Please close the rear of a 24 V brushed motor. Dimensions run outward from the end of its steel tube, 130 mm outside, 118 inside; angles start at the leads, clockwise from behind.

The rear ball bearing, 32 × 10, lies from 17 to 27, with a 1 mm wave washer behind it. The brush plate, Ø89, rests at 17 on four M3 screws, Ø76, at 27° and every 90° on. Ribs behind it are 5.5 deep, between Ø44 and Ø65; the brush gear in front needs Ø94 away from the bolts. M5 tie bolts on Ø108 at −66° and 114° clamp cap and tube. Two 5.5 mm leads, 7 apart, enter from the side at 11, through a rubber grommet.

A tyre rim with a 135 mm eye must slide over in service; 50 mm of length is free. The motor must meet IP33. 40,000 a year.

The cap locates a bearing and the brushes from one register, so those faces are turned in one chucking on an A380 die casting. A pressed steel cap would need the posts and the bearing hub added.

A 3 mm register fits the tube, and the flange is 5 mm thick and 130 across, so the rim still passes. Behind it the body narrows to 108 mm with walls of about 3.3. Flutes let the tie bolts' heads sit down on the flange.

The bearing seat is 11 mm deep for bearing and washer, with a small relief behind. That would cut through the 3 mm floor, so a 50 mm boss stands 3.5 mm out and keeps metal there; the cap ends 31.5 behind the tube. Four posts carry the brush plate 8 mm above the floor, which clears its ribs. The lead window, 17 × 9 with round ends, is formed by a slide in the die.

The part in CadQuery (millimetres):

```python
"""Motor cap. Z runs along the shaft into the motor, and the tube ends at Z = -96: the brief's lengths count from there toward -Z."""

import math
import cadquery as cq

MOTOR_D, SHELL_BORE, SHELL_Z = 130, 118, (-96, -22)
REGISTER_D, REGISTER_L = SHELL_BORE - 0.05, 3
REAR_BEARING = (12, 32, 10)
TIE_PCD, TIE_ANGLE = 108, 36
CAP_D, CAP_FLANGE_Z, CAP_Z, CAP_WALL = 108, -101, -124, 3
CAP_BOSS_D, CAP_BOSS_Z, FLUTE_D = 50, -127.5, 11.5
CAP_HUB_D, CAP_SEAT_Z, CAP_RELIEF = 39, -124, (25, 0.8)
LEAD_ANGLE = 102
LEAD_Z = -107
LEAD_WINDOW = (17, 9)
POLES = 4
POLE_ANGLE = TIE_ANGLE + 45
PLATE_Z = -113
PLATE_PCD, PLATE_SCREW_ANGLE = 76, 48
THREADS = {3: (0.5, 3.4), 4: (0.7, 4.5), 5: (0.8, 5.5), 6: (1, 6.6), 8: (1.25, 9)}
TIE_TAP = (5, 14.5, 17)
PLATE_TAP = (3, 6.5, 8)


def polar(radius, angle, x=0):
    return (x + radius * math.cos(math.radians(angle)), radius * math.sin(math.radians(angle)))


def lean(height, angle):
    return height * math.tan(math.radians(angle))


def clear(size):
    return THREADS[size][1]


def tap_drill(size):
    return round(size - THREADS[size][0] + 1e-6, 1)


POLE_TURNS = [360 / POLES * k for k in range(POLES)]
CAP_BOLTS = [polar(TIE_PCD / 2, TIE_ANGLE - LEAD_ANGLE + a) for a in (0, 180)]
CAP_POSTS = [polar(PLATE_PCD / 2, POLE_ANGLE + PLATE_SCREW_ANGLE - LEAD_ANGLE + a) for a in POLE_TURNS]


def at(z):
    return cq.Workplane("XY", origin=(0, 0, z))


def cones(z, points, bottom_r, top_r, height):
    """Upright cones that stand on height z at the points."""
    cone = cq.Solid.makeCone(bottom_r, top_r, height)
    return at(z).pushPoints(points).eachpoint(lambda loc: cone.moved(loc), True)


def turned(points):
    """Revolves an outline of (diameter, z) about Z."""
    return cq.Workplane("XZ").polyline([(d / 2, z) for d, z in points]).close().revolve(360, (0, 0, 0), (0, 1, 0))


CAP_FLOOR_Z, CAP_MOUTH_Z = CAP_Z + CAP_WALL, SHELL_Z[0] + REGISTER_L


def cap_skin():
    """The cap's outside below its flange, with the flutes for the tie bolts. The lead window is on +X."""
    depth = CAP_FLANGE_Z - CAP_Z
    boss = turned([(0, CAP_BOSS_Z), (CAP_BOSS_D - 0.6, CAP_BOSS_Z), (CAP_BOSS_D, CAP_Z), (0, CAP_Z)])
    return (
        turned([(0, CAP_Z), (CAP_D - 2 * lean(depth, 1.5), CAP_Z), (CAP_D, CAP_FLANGE_Z), (MOTOR_D - 4, CAP_FLANGE_Z),
                (MOTOR_D - 4, CAP_FLANGE_Z + 1), (0, CAP_FLANGE_Z + 1)])
        .edges(cq.selectors.RadiusNthSelector(1))
        .fillet(0.8)
        .cut(cones(CAP_Z, CAP_BOLTS, FLUTE_D / 2 + lean(depth, 2), FLUTE_D / 2, depth))
        .edges("<Z")
        .filter(lambda e: e.radius() > FLUTE_D)
        .fillet(1.2)
        .union(boss)
        .edges("%CIRCLE")
        .filter(lambda e: abs(e.radius() - CAP_BOSS_D / 2) < 0.5)
        .fillet(0.8)
    )


def cap_room():
    """The cap's hollow, which leaves the bearing's hub and four posts for the brush plate."""
    depth = CAP_MOUTH_Z + 2 - CAP_FLOOR_Z
    room_r, flute_r = CAP_D / 2 - CAP_WALL - 1, FLUTE_D / 2 + CAP_WALL + 0.2
    return (
        cones(CAP_FLOOR_Z, [(0, 0)], room_r, room_r + lean(depth, 2), depth)
        .edges("<Z")
        .fillet(1.5)
        .cut(cones(CAP_FLOOR_Z, CAP_BOLTS, flute_r, flute_r - lean(depth, 2), depth))
        .cut(cones(CAP_FLOOR_Z, [(0, 0)], CAP_HUB_D / 2 + 0.5, CAP_HUB_D / 2, PLATE_Z - CAP_FLOOR_Z))
        .cut(cones(CAP_FLOOR_Z, CAP_POSTS, 4, 3.5, PLATE_Z - CAP_FLOOR_Z))
    )


lead_window = (
    cq.Workplane("YZ", origin=(CAP_D / 2 - CAP_WALL - 3, 0, 0))
    .center(0, LEAD_Z)
    .slot2D(*LEAD_WINDOW)
    .extrude(9, taper=-2)
)

cap = (
    turned([(0, CAP_FLANGE_Z), (MOTOR_D - 1.6, CAP_FLANGE_Z), (MOTOR_D, CAP_FLANGE_Z + 0.8), (MOTOR_D, SHELL_Z[0]), (REGISTER_D, SHELL_Z[0]),
            (REGISTER_D, CAP_MOUTH_Z - 0.5), (REGISTER_D - 1, CAP_MOUTH_Z), (0, CAP_MOUTH_Z)])
    .union(cap_skin())
    .cut(cap_room())
    .cut(lead_window)
    .copyWorkplane(at(CAP_MOUTH_Z))
    .pushPoints(CAP_BOLTS)
    .hole(clear(TIE_TAP[0]), CAP_MOUTH_Z - CAP_FLANGE_Z)
)

# bearing seat and the brush plate's screws
seat = turned([(0, PLATE_Z), (REAR_BEARING[1] + 1, PLATE_Z), (REAR_BEARING[1], PLATE_Z - 0.5), (REAR_BEARING[1], CAP_SEAT_Z),
               (CAP_RELIEF[0], CAP_SEAT_Z), (CAP_RELIEF[0], CAP_SEAT_Z - CAP_RELIEF[1]), (0, CAP_SEAT_Z - CAP_RELIEF[1])])
size, thread, drilled = PLATE_TAP
cap = (
    cap.cut(seat)
    .copyWorkplane(at(PLATE_Z))
    .pushPoints(CAP_POSTS)
    .cskHole(size, size + 0.6, 90, thread)
    .pushPoints(CAP_POSTS)
    .hole(tap_drill(size), drilled)
)

result = cap
```
